This wheel drives a toy robot and must turn with its 2 mm steel axle, which is knurled there; it stands centred 13 mm from the middle of a turret, between a pinion's hub that ends at 10.2 mm and a bearing cheek that begins at 16.7 mm. It carries a soft tyre, 22 mm outside and 5 mm wide, whose relaxed bore of 16.5 mm has a groove 0.5 mm deep and 1.4 mm wide round its middle and must neither creep nor come off. In use the wheel passes on about 2 mN m, at stall 56, and a leaning child can load it with 25 N.

To grip, the tyre has to be stretched, so the rim is 17.2 mm across: 4% over the tyre's bore. A rib round the rim, 0.5 mm high, fills the groove and keeps the tyre from walking off sideways when the wheel is dragged round.

The wheel is injection moulded in PP, which is cheap and tough. Rim and web are 1.4 mm thick, so that the wheel cools evenly. The gate sits on a flat, 0.4 mm deep, in the rib: its mark disappears in the tyre's groove, and both hub ends stay smooth.

That matters because both ends locate the wheel. The hub reaches 2.8 mm inboard to the pinion and 3.4 mm outboard, 0.3 mm short of the cheek. Its 6.2 mm length also helps the press fit. The bore is 1.92 mm on the 2 mm knurled axle; whether PP holds 56 mN m there is to be tested.

CAD program (build123d, mm):

```python
"""Drive wheel, about z. The origin is the middle of its rim, 13 mm from the turret's middle, and +z points outboard."""

from build123d import *

FRONT = -1
RIB = 1.4
WHEEL_WIDTH = 5
RIM_D = 17.2
HUB_D = 5
PRESS_D = 1.92
WHEEL_HUB = (2.8, 3.4)
TYRE_KEY = (0.5, 1.4)
GATE_FLAT = 0.4  # depth of the flat in the rib round the rim: the gate mark lies in the tyre's groove, since both ends of the hub bear


def curve(points):
    """A line through two points, an arc through three, or a spline through more."""
    return Edge.make_line(*points) if len(points) == 2 else Edge.make_three_point_arc(*points) if len(points) == 3 else Edge.make_spline(points)


def runs(outline):
    """The outline's edges, each a list of points."""
    out = []
    for p in [*outline, outline[0]]:
        if out:
            out[-1] += p if isinstance(p, list) else [p]
        if not isinstance(p, list):
            out.append([p])
    return out[:-1]


def drawn(outline, plane=Plane.XZ):
    """The face inside an outline."""
    edges = [[plane.from_local_coords(p) for p in run] for run in runs(outline)]
    return Face(Wire([curve(e) for e in edges]))


def turned(profile, side, origin=(0, 0, 0), way=(0, 0, 1)):
    """A (radius, height) profile turned about an axis; side is -1 for -y or 1 for +y, and the seam lies opposite."""
    plane = Plane(origin, (0, -side, 0), Vector(0, -side, 0).cross(Vector(way)))
    return Solid.revolve(drawn(profile, plane), 360, Axis(origin, way))


def bore(d, z0, z1):
    """A gear's or wheel's bore, with a lead-in at each end."""
    return turned([(0, z0), (d / 2 + 0.2, z0), (d / 2, z0 + 0.3), (d / 2, z1 - 0.3), (d / 2 + 0.2, z1), (0, z1)], FRONT)


def tyre_key(r):
    """The section of the rib round a rim, and of the groove in its tyre."""
    high, half = TYRE_KEY[0], TYRE_KEY[1] / 2
    return drawn([(r - 0.5, -half), (r, -half), (r + high, 0.2 - half), (r + high, half - 0.2), (r, half), (r - 0.5, half)], Plane.XY)


d = RIM_D
width = WHEEL_WIDTH
hub = WHEEL_HUB
hole = PRESS_D
keyed = True

rim, web = d / 2, RIB / 2
with BuildPart() as wheel:
    with BuildSketch(Plane.XZ):
        Polygon((0, -hub[0]), (HUB_D / 2 - 0.1, -hub[0]), (HUB_D / 2, -web), (rim - RIB - 0.1, -web), (rim - RIB, -width / 2), (rim - 0.3, -width / 2),
                (rim, 0.3 - width / 2), (rim, width / 2 - 0.3), (rim - 0.3, width / 2), (rim - RIB, width / 2), (rim - RIB - 0.1, web), (HUB_D / 2, web),
                (HUB_D / 2 - 0.1, hub[1]), (0, hub[1]), align=None)
        if keyed:
            add(tyre_key(rim))
    revolve(axis=Axis.Z)
    add(bore(hole, -hub[0], hub[1]), mode=Mode.SUBTRACT)
    if keyed:
        split(bisect_by=Plane.YZ.offset(rim + TYRE_KEY[0] - GATE_FLAT), keep=Keep.BOTTOM)

result = wheel.part
```
